Four cables, 8, 6, 5 and 3 mm thick, have to get from below a scrubber's dirty-water tank to the lid above it, and the dry way is straight through the tank. Design the passage.

The tank is polyethylene with 8 mm walls. From the outside of its floor to the outside of its top is 502 mm, and both faces are level there. Our stock grommets for a 28 mm hole, with 24 mm clear, line the ends. The passage also helps to hold floor and top apart: when the hose blocks, 10 kPa of vacuum on a patch of about 200 x 200 mm presses on it. No water may ever reach the cables. We need 800 a year.

A leak here would run down the cables, so I avoid seals and weld a polyethylene pipe into both walls. It is plain HDPE pipe, sawn to 502 mm, flush with the outside of floor and top, so the grommets sit right at the ends.

The grommets ask for a 28 mm bore. The four cables fill less than a quarter of the 24 mm they leave clear, so plugs with small housings can be drawn through.

A 2 mm wall makes it 32 mm outside. The vacuum presses with 0.01 MPa × 200 × 200 = 400 N, or 2.1 MPa on the ring's 188 mm². Even as a strut with hinged ends it would buckle only at about 670 N, taking 800 MPa for the stiffness, and its welded ends hold it better than that.

CAD program (CadQuery, mm):

```python
"""Cable duct. Heights count from the ground: the outside of the tank's floor lies at 572, that of its top at 1074."""

import cadquery as cq

RECOVERY_FOOT = 572
RECOVERY_TOP = 1074
DUCT_D = 32
DUCT_BORE = 28


duct = (
    cq.Workplane("XY", origin=(0, 0, RECOVERY_FOOT))
    .circle(DUCT_D / 2)
    .circle(DUCT_BORE / 2)
    .extrude(RECOVERY_TOP - RECOVERY_FOOT)
)

result = duct
```
